- Purpose: give a swivel caster a flat seat under the end of an upright 12 mm steel plate.
- Datum: the caster's swivel axis, which lies in the middle of that plate's thickness.
- Caster: top plate 84 x 84 x 4 mm, with four 9 mm holes on a 64 mm square. Its wheel touches the floor 25 mm off the swivel axis, and can trail to any side.
- The upright plate's lower edge can bear on the top of this part, up to 54 mm on one side of the datum and 31 mm on the other. It is 108 mm above the floor, and the caster's top face 100 mm.
- The caster is fitted from below. Nothing can be reached from above once the vehicle is built.
- Load: 0.64 kN down, with 200 N sideways at the floor.
- Indoors, damp, with shaking from floor joints.
- 800 needed each year.

With no access from above, loose nuts are ruled out, so the screws must thread into the pad itself. The 8 mm between plate edge and caster sets its thickness and gives M8 screws 8 mm of thread.

It is a 90 mm square of S235, laser-cut, tapped on the 64 mm square and welded under the upright plate. The square leaves 3 mm round the caster's plate. The threads stand 32 mm off the centre, clear of the 12 mm plate and its welds.

The side force bends the pad across the upright's edge, and the down load adds to it when the wheel trails sideways: 200 N x 100 mm + 640 N x 25 mm = 36 N m. The edge bears on 45 + 31 = 76 mm of the pad, and 36 N m over 76 x 8²/6 gives 44 MPa, even if one side takes it all. S235 yields at 235 MPa. Zinc plating follows welding, with the threads masked.

The part in build123d (millimetres):

```python
"""Caster pad."""

from math import cos, radians, sin, sqrt
from build123d import *

CASTER_HOLES = 64
PAD_W, PAD_T = 90, 8
DOWN = (Align.CENTER, Align.CENTER, Align.MAX)


def polar(r, angle):
    return (r * cos(radians(angle)), r * sin(radians(angle)))


def circle_of(pcd, count, start=0, centre=(0, 0)):
    """Places on a bolt circle."""
    return [(centre[0] + x, centre[1] + y) for x, y in (polar(pcd / 2, start + 360 * k / count) for k in range(count))]


def square_of(pitch, centre=(0, 0)):
    return circle_of(pitch * sqrt(2), 4, 45, centre)


def holes(places, d, plane=Plane.XY, depth=None):
    """Round holes square to a plane: right through, or to a depth below it."""
    with Locations(plane), Locations(*places):
        if depth is None:
            Cylinder(d / 2, 1500, mode=Mode.SUBTRACT)
        else:
            Cylinder(d / 2, depth, align=DOWN, mode=Mode.SUBTRACT)


with BuildPart() as pad:
    with BuildSketch():
        RectangleRounded(PAD_W, PAD_W, 8)
    extrude(amount=PAD_T)
    holes(square_of(CASTER_HOLES), 8)

result = pad.part
```
